- Job: cylinder tube for one piston of a rotary actuator, at up to 10 bar.
- Piston: 50 mm bore H8, 18 mm long with rubber lip seals; it travels 34.9 mm, trim included.
- Ends: spigots of 49.94 mm enter the bore, 2.5 mm at one end and 5 mm with an O-ring at the other.
- Clamping: four M6 bolts run past the bore on a 52.5 mm square.
- Switches: T-slots with a 5.2 mm mouth and a 6.6 x 3.3 mm channel, on two opposite sides, near the magnet in the piston.
- Room: inside a 66 mm square.
- Indoors, -20 to 80 °C.
- 1,000 a year.

Bolt holes, switch slots and bore all run lengthwise, so one extruded section in 6063-T6 holds them all. At 1,000 a year, that is about 62 m of profile, plus saw cuts and facing. Each piece is sawn, faced and fine bored, then anodised for the seals to run on.

Piston, travel and spigots add up to 60.4 mm. A length of 61.5 leaves 0.55 mm free at each end.

The tube is 58 mm outside. Four lobes carry 6.6 mm bolt holes and bring the section to 62.9 mm across. The slots sit 16 mm off the middle, two on each side, where the round tube falls away and leaves depth for them. The thinnest wall under pressure, at a slot's inner corner, is still 3.8 mm: 7 MPa at 10 bar. Both bore ends have a 30 degree lead-in, so lip seals and O-ring enter without being cut.

The part in build123d (millimetres):

```python
"""Barrel."""

from math import radians, tan
from build123d import *

BORE = 50  # H8
SEAL_LEAD, SEAL_LEAD_ANGLE = 1, 30  # where a seal enters a bore
TIE_PITCH = 52.5
CUP_LEAD = 0.4
BARREL_LENGTH = 61.5
TUBE_D, LOBE_D, TIE_HOLE = 58, 10.4, 6.6
BARREL_FLAT = 61  # over the flats and over the ribs
FLUTE_AT, FLUTE_WIDTH, FLUTE_DEPTH = 20.5, 3, 3  # the groove between top flat and lobe
SLOT_AT, SLOT_MOUTH, SLOT_WIDTH, SLOT_DEPTH, RIB = 16, 5.2, 6.6, 3.3, 1.5  # T-slot for drop-in cylinder switches
NOTCH_DEPTH, PROFILE_RADIUS = 1.5, 0.4  # the notch between rib and lobe
CAP_SIZE = 66
TIE_PLACES = [(y * TIE_PITCH / 2, z * TIE_PITCH / 2) for y, z in ((-1, -1), (1, -1), (1, 1), (-1, 1))]
SEAL_FLARE, CUP_FLARE = (lead * tan(radians(SEAL_LEAD_ANGLE)) for lead in (SEAL_LEAD, CUP_LEAD))


def half_section(points):
    """The half section of a round piece from (radius, height) corners, to be revolved about Z."""
    with BuildSketch(Plane.XZ) as section:
        with BuildLine():
            Polyline(*points, close=True)
        make_face()
    return section.sketch


def barrel_profile(bore=BORE):
    """The extruded section: a tube with four lobes, flat above and below, with two switch slots on each side."""
    flat, lobe = BARREL_FLAT / 2, TIE_PITCH / 2
    with BuildSketch() as quarter:
        Circle(TUBE_D / 2)
        # flat, lobe and ribs
        Rectangle(FLUTE_AT, flat, align=Align.MIN)
        Rectangle(lobe, flat - FLUTE_DEPTH + FLUTE_WIDTH / 4, align=Align.MIN)
        with Locations((lobe, lobe)):
            Circle(LOBE_D / 2)
        with Locations((0, SLOT_AT)):
            Rectangle(flat - NOTCH_DEPTH, lobe - SLOT_AT, align=Align.MIN)
            Rectangle(flat, SLOT_WIDTH + 2 * RIB, align=(Align.MIN, Align.CENTER))
        fillet(quarter.vertices().filter_by_position(Axis.X, lobe, flat + RIB).filter_by_position(Axis.Y, RIB, lobe - RIB), PROFILE_RADIUS)
        # flute and switch slot
        with Locations((FLUTE_AT, flat)):
            SlotOverall(2 * FLUTE_DEPTH, FLUTE_WIDTH, rotation=90, mode=Mode.SUBTRACT)
        fillet(quarter.vertices().sort_by_distance((FLUTE_AT - FLUTE_WIDTH / 2, flat))[0], PROFILE_RADIUS)
        with Locations((flat - RIB, SLOT_AT)):
            RectangleRounded(SLOT_DEPTH, SLOT_WIDTH, PROFILE_RADIUS, align=(Align.MAX, Align.CENTER), mode=Mode.SUBTRACT)
            Rectangle(2 * SLOT_DEPTH, SLOT_MOUTH, mode=Mode.SUBTRACT)
        Rectangle(CAP_SIZE, CAP_SIZE, align=Align.MIN, mode=Mode.INTERSECT)
    with BuildSketch() as profile:
        add(quarter.sketch)
        mirror(about=Plane.YZ)
        mirror(about=Plane.XZ)
        Circle(bore / 2, mode=Mode.SUBTRACT)
        with Locations(*TIE_PLACES):
            Circle(TIE_HOLE / 2, mode=Mode.SUBTRACT)
    return profile.sketch


r = BORE / 2
with BuildPart() as barrel:
    extrude(barrel_profile(), BARREL_LENGTH, dir=(0, 0, 1))
    # lead-ins for the seals
    revolve(half_section([(0, 0), (r + SEAL_FLARE, 0), (r, SEAL_LEAD), (r, BARREL_LENGTH - SEAL_LEAD), (r + SEAL_FLARE, BARREL_LENGTH), (0, BARREL_LENGTH)]), Axis.Z, mode=Mode.SUBTRACT)

result = barrel.part
```
